At the end of a hollow 8 mm spindle, bored 4, this part carries a sprung nozzle seat. The spindle has a flat 3.3 mm from its axis, 3 wide, centred 2 mm from its end. The seat's stem, 3.99 across, slides in the spindle; its head is 12 across and 5.5 long, and must be able to move back 2 mm before it stops. A 2 m6 x 4 pin guides the head: fixed in this part, it reaches in to 4.8 mm from the axis, 2 mm from the head's rear face at rest. An M2 screw in the head, 4 mm from that face and on the side of the spindle's flat, a quarter turn from the pin, needs its key from outside. Jammed, the nozzle pushes back with 28 N; a knock is 50 N sideways. We build 300 a year.

The spindle's end is the best stop there is, so I let it back up the one for the seat. The spindle enters a bore of 8.01 by 4.3 deep, and only a 0.7 mm web with a 4.4 hole parts it from the seat's room. When the nozzle jams, 28 N goes through that web straight into the spindle.

The room is 12.2 across and 7.5 deep: the 5.5 head plus its 2 mm of travel. Round it the holder is 19 mm, a wall of 3.4, so that the guide pin sits 2.7 deep in its 1.99 press hole. A 1.2 mm hole lets the key reach the M2 screw.

The neck is 15 mm, which saves mass and still gives an M3 set screw 3.5 mm of thread above the spindle's flat. I turn it from 303 stainless, which also conducts static away: neck and spindle bore first, then the room, held on the neck.

The model, in CadQuery:

```python
"""Nozzle holder. z = 0 is the neck's rear end, and z runs toward the nozzle: the spindle ends at 4.3, and the head's rear face rests at 7.

HOLDER_AT and SEAT_AT count from a face of the machine further back, which cancels out here.
"""

from math import cos, radians, sin
import cadquery as cq

BREAK = 0.3  # edge break and least lead-in
SPLINE_D = 8
HOLDER_AT, HOLDER_L, HOLDER_D, NECK_D, NECK_L = 73.5, 12.5, 19, 15, 4
SPIGOT_L = 4.3
HOLDER_SCREW_Z = 2.3
WEB_HOLE_D = 4.4
ROOM_Z = 5
ROOM_D = 12.2
HOLDER_OUT = [(NECK_D - 1, 0), (NECK_D, 0.5), (NECK_D, NECK_L), (HOLDER_D, NECK_L + 2), (HOLDER_D, HOLDER_L - 0.5), (HOLDER_D - 1, HOLDER_L)]
HOLDER_REAR_IN = [(SPLINE_D + 2 * BREAK, 0), (SPLINE_D + 0.01, BREAK), (SPLINE_D + 0.01, SPIGOT_L)]
HOLDER_FRONT_IN = [(ROOM_D, ROOM_Z), (ROOM_D, HOLDER_L - BREAK), (ROOM_D + 2 * BREAK, HOLDER_L)]
CUSHION = 2
STEM_L = 22
SEAT_AT, SEAT_L = HOLDER_AT + ROOM_Z + CUSHION - STEM_L, STEM_L + HOLDER_L - ROOM_Z - CUSHION
NOZZLE_SCREW_Z = SEAT_L - 1.5
NOZZLE_SCREW_TURN = 180
ACCESS_D = 1.2
GUIDE_D = 2
GUIDE_Z = STEM_L + 2
GUIDE_TURN = 90
GUIDE_HOLE_D = GUIDE_D - 0.01


def half_section(outside, inside):
    """Half of a round piece's section, on the XZ plane."""
    points = [*outside, *reversed(inside)]
    return cq.Workplane("XZ").polyline([(d / 2, z) for d, z in points]).close()


def band(d, z0, z1):
    return [(d, z0), (d, z1)]


def radial(z, turn):
    """A plane that faces outward from a round piece's axis."""
    way = (cos(radians(turn)), sin(radians(turn)), 0)
    return cq.Plane(origin=(0, 0, z), xDir=(0, 0, 1), normal=way)


# M3
screw_hole = cq.Workplane(radial(HOLDER_SCREW_Z, 180)).circle(3 / 2).extrude(HOLDER_D)
# the guide pin's press fit
guide_hole = cq.Workplane(radial(SEAT_AT + GUIDE_Z - HOLDER_AT, GUIDE_TURN)).circle(GUIDE_HOLE_D / 2).extrude(HOLDER_D)
# way for the key of the nozzle's screw
access_hole = cq.Workplane(radial(SEAT_AT + NOZZLE_SCREW_Z - HOLDER_AT, NOZZLE_SCREW_TURN)).circle(ACCESS_D / 2).extrude(HOLDER_D)

result = (
    half_section(HOLDER_OUT, [*HOLDER_REAR_IN, *band(WEB_HOLE_D, SPIGOT_L, ROOM_Z), *HOLDER_FRONT_IN])
    .revolve(360, (0, 0, 0), (0, 1, 0))
    .cut(screw_hole)
    .cut(guide_hole)
    .cut(access_hole)
)
```
